A 0.75 kg touchscreen sits in a window of a 2 mm sheet, its glass resting on a foam seal in front, and two of these pieces, one left and one right, hold it from behind. From the screen's centre, its body is 236 mm wide, the window's edge lies at 118.5 mm, a side wall at 135 mm, and M4 threads in the screen's back at 92 mm, 28 mm above and below the middle. With the seal pressed from 2 to 1.4 mm, the screen's back stands 14.6 mm behind the sheet's inner face. Both pieces go in through a rear opening of 206 × 118 mm. The robot shakes on floor joints; 400 a year.

Foam seals only if it is squeezed by the right amount, so the clamp sets that distance itself and doesn't leave it to the screwdriver. It is an angle: one leg lies on the screen's back, the other reaches 14.6 mm forward to the sheet. When the first leg is down flat, the seal stands at 1.4 mm.

The forward leg's outer face is 124 mm from the centre. It bears on the sheet 3.5 mm beyond the window's edge and stays 11 mm off the side wall.

I cut it from 2 mm 5052-H32 by laser and bend it once, with a 2 mm inside radius. At 80 mm long it takes both threads on its side through 4.5 mm holes 56 mm apart, so it can't turn as the screws are tightened, and it still passes the rear opening. Tumbling takes off the sharp edges, since a fitter places it by feel.

The model, in build123d:

```python
"""Screen clamp. Screwed to the screen's back; its edge bears on the sheet's inner face and draws the glass into the foam seal.

The origin is the middle of the screen's back; y runs up the screen and z forward to the glass.
"""

from math import radians, tan
from build123d import *

ENDS = (-1, 1)  # lower, upper
SKIN = 2
CLEAR = {3: 3.4, 4: 4.5, 5: 5.5, 6: 6.6, 8: 9}  # ISO 273 medium
SCREEN_BODY, SCREEN_SCREW = (236, 156, 18), (92, 28)
GASKET_FITTED = 1.4
SCREEN_CLAMP_L, SCREEN_CLAMP_X = 80, (82, 124)


def rounded_line(points, radii, offset=0):
    """Lines and arcs through the corners, rounded by the radii, and moved to the left by the offset."""
    points = [Vector(p) for p in points]
    ways = [(b - a).normalized() for a, b in zip(points, points[1:])]
    lefts = [Vector(-w.Y, w.X) for w in ways]
    edges, last = [], points[0] + lefts[0] * offset
    for k, radius in enumerate(radii):
        turn = 1 if ways[k].cross(ways[k + 1]).Z > 0 else -1
        reach = radius * tan(radians(ways[k].get_angle(ways[k + 1]) / 2))
        centre, arm = points[k + 1] - ways[k] * reach + lefts[k] * turn * radius, offset - turn * radius
        start, middle, end = (centre + v.normalized() * arm for v in (lefts[k], lefts[k] + lefts[k + 1], lefts[k + 1]))
        edges += [Edge.make_line(last, start), Edge.make_three_point_arc(start, middle, end)]
        last = end
    return edges + [Edge.make_line(last, points[-1] + lefts[-1] * offset)]


def between(one, other):
    """The face between two lines that run the same way."""
    face = Face(Wire([*one, *other, Edge.make_line(one[0] @ 0, other[0] @ 0), Edge.make_line(one[-1] @ 1, other[-1] @ 1)]))
    return face if face.normal_at().Z > 0 else -face


def bent(points, radii, thickness, start=0):
    """The section of a bent sheet, which lies to the left of the line through the corners."""
    return between(rounded_line(points, radii, start), rounded_line(points, radii, start + thickness))


start, edge = SCREEN_CLAMP_X
with BuildPart() as clamp:
    extrude(Plane.XZ * bent([(start, -SKIN), (edge, -SKIN), (edge, SCREEN_BODY[2] - GASKET_FITTED - SKIN)], [2 * SKIN], SKIN), SCREEN_CLAMP_L / 2, both=True)
    with Locations(*((SCREEN_SCREW[0], e * SCREEN_SCREW[1]) for e in ENDS)):
        Hole(CLEAR[4] / 2)

result = clamp.part
```
